Once a stator slot is full of wire, something has to close its mouth so that no turn can reach the steel or the rotor.

- Slot: 60 mm long, starting at radius 37.5 from the stator axis, with a mouth 2.6 mm wide into the bore.
- Both flanks carry a 0.25 mm liner whose edges stop at radius 37.8. Between liner faces the slot is 6.0 mm wide at radius 37.5, each side opening by 10°.
- Overlap each liner edge by at least 3 mm; insulate at least 2.5 mm past both steel ends.
- Take no more than 0.8 mm of slot depth from the wire.
- It slides in lengthwise with the coil, then is varnished. Up to 150 °C, 560 V link.
- Yearly need: 54,000.

A flat strip would close the mouth but leave the liner's two edges open to the wire. A channel closes all three gaps. Its web lies across the mouth and its legs run up inside the liner to radius 41.8, so they lap it by 4 mm. Along the slot, any leakage path from copper to steel must follow that lap.

The wall is 0.5 mm aramid paper, stiff enough to be pushed in lengthwise and well inside the 0.8 mm of depth allowed. Polyester film is rated for only about 130 °C as insulation, 20 °C short of the 150 °C that the slot can reach; aramid paper is rated for over 200 °C. The legs lean out by 10° with the flanks. The corners have a radius of 1 mm outside and 0.5 mm inside.

The section is constant, so I buy preformed channel and cut it to 66 mm, which leaves 3 mm beyond the steel at each end.

The part in FreeCAD (millimetres):

```python
"""Slot wedge, of aramid paper. A channel that caps the coil and laps the liner on both sides."""

import math
import FreeCAD as App
import Part
from FreeCAD import Vector

SHEET_T, SHEETS = 0.5, 120
STACK = SHEET_T * SHEETS
SLOTS = 18
TOOTH_W = 6.6
SLOT_TOP = 37.5
LINER_T, WEDGE_T, WEDGE_R, CUFF = 0.25, 0.5, 0.5, 3
LINER_EDGE, WEDGE_LAP = SLOT_TOP + 0.3, 4  # the wedge's legs stand this far up inside the liner
SLOT_ANGLE = 360 / SLOTS


def tan(degrees):
    return math.tan(math.radians(degrees))


def slot_half_width(radius, inset=0.0):
    """The teeth have parallel flanks, so a slot widens outward."""
    return radius * tan(SLOT_ANGLE / 2) - (TOOTH_W / 2 + inset) / math.cos(math.radians(SLOT_ANGLE / 2))


def wedge_prism(depth, half_length):
    """The wedge's outside, or its inside one thickness deep."""
    foot, top = SLOT_TOP + depth, LINER_EDGE + WEDGE_LAP
    foot_y = slot_half_width(foot, LINER_T + depth)
    top_y = slot_half_width(top, LINER_T + depth)
    profile = Part.makePolygon([
        Vector(foot, -foot_y, -half_length),
        Vector(top, -top_y, -half_length),
        Vector(top, top_y, -half_length),
        Vector(foot, foot_y, -half_length),
        Vector(foot, -foot_y, -half_length),
    ])
    prism = Part.Face(profile).extrude(Vector(0, 0, 2 * half_length))
    corners = [e for e in prism.Edges
               if abs(e.CenterOfMass.x - foot) < 1e-4 and abs(e.CenterOfMass.z) < 1e-4]
    return prism.makeFillet(WEDGE_R + WEDGE_T - depth, corners)


wedge = wedge_prism(0, STACK / 2 + CUFF).cut(wedge_prism(WEDGE_T, STACK))

result = wedge.removeSplitter()
Part.show(result)
```
